On the back of a delivery robot sits an emergency stop switch that latches when pushed and is pulled to reset. Its own head is small and stands over a gap between the covers. I want a large cap on it that a palm hits and fingers can pull.

Datum is the centre of the switch's head face. The head is round, 30 across and 11.5 thick, and moves 4 mm inwards. Level with the switch, the covers' surface lies about 15 mm behind the datum, with an upright gap 70 wide between them, which the cap should fill near the switch. The screen's frame begins 32 above the datum and the lower cover ends 29 below it. A steel plate lies 29 behind it.

A palm may strike with 100 N. ISO 13850 asks for red. We need 2,000 a year.

I mould the cap in red ABS, coloured right through so that scratches stay red.

The head is 84 x 56 mm, which just fits between the screen's frame and the lower cover. It is 7 mm thick with a 5 mm rounded front edge. It overhangs the neck by 8 mm at the sides and 6 mm above and below. Its back lies 7 - 2.5 = 4.5 mm behind the datum, so at rest, fingers find about 15 - 4.5 = 10.5 mm behind its sides. When latched, only about 6.5 mm remain, so the head is hollow from behind, which gives fingertips an edge to pull on.

The neck is 68 x 44 mm and fills the gap with 1 mm of play on each side. It ends 17.5 mm behind the datum, so the 4 mm stroke never brings it to the steel plate.

A ring with a 30.2 mm bore centres the cap on the switch's head for bonding. The face is 2.5 mm thick and bears on that head directly.

CAD program (build123d, mm):

```python
"""Stop cap. Its head overhangs the neck, so that fingers can pull it back.

The origin is the centre of the cap's face, 2.5 in front of the datum on the switch's head; Y points outwards and Z up.
"""

import math
from build123d import *

LEAST_DRAFT = 0.6
STOP_W = 84
STOP_H = 56
STOP_HEAD_T, STOP_NECK, STOP_DEEP = 7, (68, 44), 20
POD_WALL = 2.5
Y = Vector(0, 1, 0)
CUT = Mode.SUBTRACT


def tan(degrees):
    return math.tan(math.radians(degrees))


def outline(*corners):
    """A flat face through corners (x, y) or (x, y, radius)."""
    points, spans = [Vector(c[0], c[1]) for c in corners], []
    for k, corner in enumerate(corners):
        p, r = points[k], corner[2] if len(corner) > 2 else 0
        u, v = (points[k - 1] - p).normalized(), (points[(k + 1) % len(points)] - p).normalized()
        half = math.radians(u.get_angle(v)) / 2
        spans.append((p + u * r / math.tan(half), p + (u + v).normalized() * (r / math.sin(half) - r), p + v * r / math.tan(half)) if r else (p,))
    edges = []
    for a, b in zip(spans, spans[1:] + spans[:1]):
        edges += [Edge.make_three_point_arc(*a)] if len(a) > 1 else []
        edges += [Edge.make_line(a[-1], b[0])] if (a[-1] - b[0]).length > 1e-6 else []
    face = Face(Wire(edges))
    return face if face.normal_at().Z > 0 else -face


def oblong(w, h, r, at=(0, 0)):
    return outline(*[(at[0] + i * w / 2, at[1] + j * h / 2, r) for i, j in ((-1, -1), (1, -1), (1, 1), (-1, 1))])


def rod(at, way, d, length, draft=0):
    """A cylinder from at along way; with draft it widens on its way."""
    plane = Plane(Vector(at), z_dir=way)
    return Solid.make_cone(d / 2, d / 2 + length * tan(draft), length, plane) if draft else Solid.make_cylinder(d / 2, length, plane)


def funnel(w, h, r, at, y0, y1, draft):
    """A rounded oblong at y0 that widens toward y1."""
    more = abs(y1 - y0) * tan(draft)
    return Solid.make_loft([(Plane.XZ.offset(-y) * oblong(w + 2 * g, h + 2 * g, r + g, at)).outer_wire() for y, g in ((y0, 0), (y1, more))], ruled=True)


def stop_cap_form(t):
    with BuildPart() as form:
        add(funnel(STOP_W - 2 * t, STOP_H - 2 * t, 12 - t, (0, 0), -STOP_HEAD_T - t, -t, -2))
        fillet(form.faces().sort_by(Axis.Y)[-1].edges(), 5 - t)
    return form.part


w, h = STOP_NECK
with BuildPart() as cap:
    add(stop_cap_form(0))
    add(stop_cap_form(POD_WALL), mode=CUT)
    add(funnel(w, h, 7, (0, 0), -1, -STOP_DEEP, -LEAST_DRAFT).cut(funnel(w - 4, h - 4, 5, (0, 0), -1, -STOP_DEEP, LEAST_DRAFT)))
    add(rod((0, -1, 0), -Y, 33.4, 4.5).cut(rod((0, 0, 0), -Y, 30.2, 10)))  # seat of the switch's head

result = cap.part
```
